- One person lifts a full catch net by this part from a dock, by hand, by rope or with a boat hook, which should find the middle by itself.
- Load: 20 kg, or 196 N, at the middle, many times a year.
- Datum: the crest of a plastic rim.
- It is fixed to the rim at two points, 153 mm to each side of the middle. The plastic there is 8 mm thick, in slots 6.6 mm wide and 8 mm long toward the middle.
- A washer and thin nut above take 4.4 mm; a washer and lock nut below take 8.6 mm.
- The rim is flexible and resists being squeezed only a little.
- Litter floats in under it, so it should block the mouth as little as possible.
- Sea water and sun. Yearly need: 400.

If the rim gave no help at all, the wire would be a beam on two feet: 98 N × 153 mm = 15 N m at the middle. In 6 mm wire (21.2 mm³) that is 707 MPa. Annealed 316 would stay bent, so I use hard-drawn 316, which yields at about 800 MPa. A lift draws the feet together, and the rim's resistance to that should bring the real stress to about half, which a pull test will show.

Thicker wire would allow softer steel, but it would not pass the slots and would catch more litter.

The wire is bent cold, in one plane, with three bends at 12 mm radius; heat would undo its temper. Two short uprights turn into arms that rise at 16° to a shallow kink, about 59 mm above the crest. A hook or rope slides to the kink.

The feet reach 18 mm below the crest, past plastic, washer and lock nut, which need 16.6 mm. The ends are threaded M6 for 24 mm, which stops just short of the bends.

The model, in build123d:

```python
"""Bag handle. Its origin is on the rim's crest; the kink takes a boat hook or a rope."""

import math
from build123d import *

HANDLE_D = 6
HANDLE_Y = 153
HANDLE_RISE = 16
HANDLE_SLOPE = 16
HANDLE_BEND_R = 12
HANDLE_FOOT = 18
HANDLE_APEX = HANDLE_RISE + HANDLE_Y * math.tan(math.radians(HANDLE_SLOPE))

with BuildPart() as handle:
    with BuildLine(Plane.YZ) as path:
        FilletPolyline((-HANDLE_Y, -HANDLE_FOOT), (-HANDLE_Y, HANDLE_RISE), (0, HANDLE_APEX), (HANDLE_Y, HANDLE_RISE), (HANDLE_Y, -HANDLE_FOOT), radius=HANDLE_BEND_R)
    with BuildSketch(Plane.XY.offset(-HANDLE_FOOT)):
        with Locations((0, -HANDLE_Y)):
            Circle(HANDLE_D / 2)
    sweep(path=path.line)

result = handle.part
```
